This is the landing leg of a 1.9 kg quadcopter, between a metal socket on the body and a plastic tee that holds the skid. Zero is the shoulder in the socket on which the leg's upper end stops.

The socket's bore is 14 mm and grips up to 28 mm from zero. The skid's axis crosses at 199 mm. The tee's seat is 14.25 mm wide and ends at 188 mm, where two keys stand up toward the body. They are 3.9 mm wide and 4.5 mm high with rounded tops, on opposite sides, and must stop the skid from swivelling.

The leg leans 18°. In a hard landing the skid takes 28 N, 75 mm to one side of the leg. That bends the leg with 2.5 N m at the socket's mouth and twists it with 0.65 N m. It is pulled out by hand for packing. The frame is sold as a carbon one. Mass matters. 800 a year.

I saw the leg from 3K twill carbon-epoxy tube, which is light, at 12 g a leg, and needs no forming. Phenolic laminate tube would cost less and weigh 10 g, but it isn't carbon, and the frame is sold as carbon, so the buyer would be misled. Carbon dust is harmful, so the tube is sawn, milled and ground wet. Ground to 13.95 mm outside, it slides in the 14 mm socket with 0.05 mm of play. A 1 mm wall gives a section modulus of 123 mm³, so 2.5 N m makes 20 MPa, about a twentieth of the 400 MPa that I count on for such a tube.

The length is 188 mm, from shoulder to shoulder. Both ends get a 0.3 mm outside chamfer to enter their seats.

For the keys I mill a notch through both walls at the lower end, 4 mm wide and 5 mm deep with a round bottom. That leaves 0.1 mm of play at the sides and 0.5 mm above the key, so the tube's end seats first.

The notch is the weak spot. The landing's 0.65 N m is modest, but I estimate that about 3 N m on the keys alone would do damage there. At 6.5 mm from the axis it presses each key with 230 N on 2.5 mm² of the notch's side, or some 90 MPa. The carbon bears that, but the tee's plastic barely does. A hard sideways knock on the skid still has to be tested.

The part in CadQuery (millimetres):

```python
"""Leg tube, of 3K twill carbon-epoxy. Notched at the outer end for the tee's keys."""

import cadquery as cq

LEG_REACH = 187
EDGE_BREAK = 0.3
LEG_SEAT_D = 14
TUBE_PLAY = 0.05
LEG_D = LEG_SEAT_D - TUBE_PLAY
TUBE_WALL = 1
SOCKET_H = 16
SOCKET_DEPTH = 2 * LEG_SEAT_D
SOCKET_SHOULDER = SOCKET_H - SOCKET_DEPTH
TEE_SHOULDER = 11
NOTCH_W, NOTCH_DEPTH = 4, 5  # two keys in the tee stand in these notches of the leg, so the skid cannot swivel
LEG_L = LEG_REACH - SOCKET_SHOULDER - TEE_SHOULDER


def tube(diameter, length, wired=False):
    """Chamfered outside to enter its seats, and inside too where wires leave it."""
    body = (
        cq.Workplane("XY")
        .circle(diameter / 2)
        .circle(diameter / 2 - TUBE_WALL)
        .extrude(length)
    )
    ends = body.faces("<Z or >Z")
    rims = ends.edges() if wired else ends.edges(cq.selectors.RadiusNthSelector(-1))
    return rims.chamfer(EDGE_BREAK)


blank = tube(LEG_D, LEG_L)
notches = (
    cq.Workplane("YZ")
    .center(0, LEG_L)
    .slot2D(2 * NOTCH_DEPTH, NOTCH_W, 90)
    .extrude(LEG_D, both=True)
)
leg = blank.cut(notches)

result = leg
```
